Design the port propeller of a twin-thruster boat. It drives ahead when it turns anticlockwise as seen from astern, and must also work in reverse.

Axial positions run forward from the back face of the rotor plate.

- Rotor plate and magnet ring: 36 mm diameter, from 0 to 27 mm. The propeller is mounted over them from behind.
- The plate has two M3 threads at radius 10 (0 and 180°) and four 5 mm rinse holes at radius 12.5 (45, 135, 225 and 315°), which must stay open.
- Fixed fairings of 42 mm diameter begin at 28 mm ahead and 5 mm behind.
- Duct bore: 78 mm. Fixed arms begin at 22.5 mm, fixed vanes at -6 mm.
- Thrust 23 N ahead and 18 N astern at 3,500 rpm; motor torque 0.35 N m rated, 0.5 N m peak.
- Sea water with sand and weed.
- 40 a year.

The hub has to be a thin cup over the motor with twisted blades outside it. I print it in PA12 powder, which makes that shape without a mould for each hand.

The cup is 42 mm outside, level with both fairings, and 36.4 mm inside, so it slips over the rotor. Its 2.5 mm end wall takes two M3 screws and repeats the four rinse holes. At peak torque each screw position carries 0.5 / (2 x 0.010) = 25 N.

Three blades reach 76 mm diameter, 1 mm from the duct. A pitch of 72 mm gives 4.2 m/s at 3,500 rpm. Their chord grows to 28 mm near the tip, since a duct lets the tips stay loaded. The sections are rounded alike at both edges, which suits reversing.

Thickness falls from about 2.5 mm at the hub to 1.5 mm at the tip. With thrust and peak torque shared by three blades, the root sees about 4 MPa.

The model, in CadQuery:

```python
"""Left hand propeller. z runs forward; the back face of the rotor plate lies at z = -28."""

from math import atan, degrees, pi
import cadquery as cq

LENGTH = 1158
HUB_R = 21
RING_D = 36
RING_FRONT = -1
ROTOR_BACK = -28
ROTOR_SCREW_R = 10
HUB_END = 2.5
FLUSH_D, FLUSH_R, FLUSH_HOLES = 5, 12.5, 4  # through rotor plate and hub, so that sand and salt rinse out of the motor
PROP_D, PROP_PITCH, BLADES, BLADE_Z = 76, 72, 3, -16
BLADE_ROWS = [(14, 19, 3), (23, 24, 2.4), (31, 28, 1.9), (39, 28, 1.5)]  # radius, chord, thickness
PRINT_PLAY = 0.2
M3_CLEAR = 3.4
BIG = 2 * LENGTH


def radial(r, z):
    """The plane square to x at radius r; its own x runs along the thruster."""
    return cq.Plane(origin=(r, 0, z), xDir=(0, 0, 1), normal=(1, 0, 0))


hand = -1

back = ROTOR_BACK - HUB_END
sections = [
    cq.Workplane(radial(r, BLADE_Z))
    .slot2D(chord, thick, -hand * (90 - degrees(atan(PROP_PITCH / (2 * pi * r)))))
    .val()
    for r, chord, thick in BLADE_ROWS
]
blade = cq.Workplane(obj=cq.Solid.makeLoft(sections)).intersect(
    cq.Workplane("XY").circle(PROP_D / 2).extrude(BIG / 2, both=True)
)

prop = (
    cq.Workplane("XY", origin=(0, 0, back))
    .circle(HUB_R)
    .extrude(RING_FRONT - back)
    .faces("<Z")
    .edges()
    .chamfer(0.8)
)
for i in range(BLADES):
    prop = prop.union(blade.rotate((0, 0, 0), (0, 0, 1), i * 360 / BLADES))

rotor = cq.Workplane("XY", origin=(0, 0, ROTOR_BACK))
prop = (
    prop.cut(rotor.circle(RING_D / 2 + PRINT_PLAY).extrude(-ROTOR_BACK))
    .cut(rotor.polarArray(ROTOR_SCREW_R, 0, 360, 2).circle(M3_CLEAR / 2).extrude(-HUB_END))
    .cut(
        rotor.polarArray(FLUSH_R, 180 / FLUSH_HOLES, 360, FLUSH_HOLES)
        .circle(FLUSH_D / 2)
        .extrude(-HUB_END)
    )
)

result = prop
```
